- 4,000 a year of the wall between two stages of a vane pump. It carries the inner journals of both rotors and leads gas from one stage to the next.
- Datum: shaft axis, x right, y up; z = 0 at the first stage. Total thickness 16 mm.
- Journals of 11.96 mm: the first rotor's to z = 10, the second's from z = 10.5.
- Dowels, 5 mm, locate it at (-13, -22.5) and (28, -10.5). M5 bolts pass at (-26.5, -19.5), (16, -24), (28, 9), (-3, 36).
- Gas comes from the first stage at (-24, -9) and goes to the second at (-16, 24).
- Pressure oil, about 3.5 bar, passes through at (19.5, 21), 4 mm, and must feed the second rotor's journal only.
- The first journal is joined to the vacuum between the stages, through a 3 mm passage at (-25, 0).
- Ballast air passes at (0, -26.5), 3 mm.

Two shafts meet in this plate, one fed with pressure oil and one kept under vacuum, so the drillings decide its layout. I use cast iron, which serves as the bearing itself, and grind both faces. One reamed 12 mm hole takes both journals, in the same set-up as the 5.02 mm dowel holes, so the rotors stay in line.

Gas runs in a channel 5 mm wide and 6 mm deep in the first stage's face, around the left side, and reaches the second stage through a 9 mm hole.

Two 2.5 mm cross drillings come in from the rim, each closed by an M3 screw. The one at z = 9 joins the first journal to the degassing passage. The one at z = 13 passes through the oil gallery to the second journal. That leaves 1.25 mm of journal between pressure oil and the joint of the shafts, the plate's weak spot; the 0.02 mm radial gap limits what creeps through.

The part in CadQuery (millimetres):

```python
"""Centre plate."""

import math
import cadquery as cq

POINT = math.tan(math.radians(31))  # depth of a 118 degree drill point for each mm of radius

SLIP = 5.02
CENTRE_T = 16
JOURNAL = 12
BOLTS, DOWELS = [(-26.5, -19.5), (16, -24), (28, 9), (-3, 36)], [(-13, -22.5), (28, -10.5)]
INTAKE = (-16, 24)
AIR_WAY = (0, -26.5)
GALLERY = (19.5, 21)  # pressure oil, to the second rotor's bearing and the safety valve
DEGASSER = (-25, 0)  # joins both bearings of the first rotor to the vacuum between the stages, so that only degassed oil reaches the first stage
UNIT_CORNERS, UNIT_WALL = [BOLTS[0], AIR_WAY, BOLTS[1], DOWELS[1], BOLTS[2], GALLERY, BOLTS[3], (-17, 30), (BOLTS[0][0], 16)], 5.5
UNIT_SIDE = UNIT_WALL - BOLTS[0][0]
OUTLET_WAY = [(-16.5, -8), (-24, -9)]
OUTLET_W = 5
TRANSFER_WAY, TRANSFER_DEPTH = [OUTLET_WAY[1], DEGASSER, (-23.5, 12), INTAKE], 6
DEGASSER_D, DEGASSER_DEPTH = 3, 10  # in the centre plate's back
CROSS_WAYS = [(DEGASSER, UNIT_SIDE, 9), (GALLERY, math.hypot(*GALLERY) + UNIT_WALL, 13)]  # through, from, z: plugged drillings to the bearings


def channel(way, width, depth):
    track = cq.Workplane("XY")
    for (ax, ay), (bx, by) in zip(way, way[1:]):
        length = math.hypot(bx - ax, by - ay) + width
        angle = math.degrees(math.atan2(by - ay, bx - ax))
        slot = (
            cq.Workplane("XY")
            .center((ax + bx) / 2, (ay + by) / 2)
            .slot2D(length, width, angle)
            .extrude(depth)
        )
        track = track.union(slot)
    return track


def cross_way(through, reach, z):
    """A drilling from the rim, through a gallery, to the bearing, tapped M3 for its plug."""
    x, y = through
    r = math.hypot(x, y)
    out = (x / r, y / r, 0)
    rim = cq.Plane(origin=(out[0] * reach, out[1] * reach, z), xDir=(0, 0, 1), normal=out)
    drilling = cq.Workplane(rim).circle(2.5 / 2).extrude(-(reach - 5.5))
    return drilling.union(cq.Workplane(rim).circle(3 / 2).extrude(-5))


# The layer of the pumping unit, with its bolt and dowel holes and the oil gallery
plate = (
    cq.Workplane("XY")
    .polyline(UNIT_CORNERS)
    .close()
    .offset2D(UNIT_WALL)
    .extrude(CENTRE_T)
    .faces(">Z")
    .workplane(origin=(0, 0, 0))
    .pushPoints(BOLTS)
    .hole(5.5)
    .pushPoints([GALLERY])
    .hole(4)
    .pushPoints([AIR_WAY])
    .hole(3)
    .pushPoints(DOWELS)
    .hole(SLIP)
    .pushPoints([(0, 0)])
    .hole(JOURNAL)
    .pushPoints([INTAKE])
    .hole(9)
)

plate = plate.cut(channel(TRANSFER_WAY, OUTLET_W, TRANSFER_DEPTH))

# Blind degasser hole with its drill point, from the back
degasser = (
    cq.Workplane("XZ")
    .polyline([
        (0, 0),
        (DEGASSER_D / 2, 0),
        (DEGASSER_D / 2, DEGASSER_DEPTH),
        (0, DEGASSER_DEPTH + DEGASSER_D / 2 * POINT),
    ])
    .close()
    .revolve(360, (0, 0, 0), (0, 1, 0))
    .translate((*DEGASSER, 0))
)
plate = plate.cut(degasser)

for way in CROSS_WAYS:
    plate = plate.cut(cross_way(*way))

result = plate
```
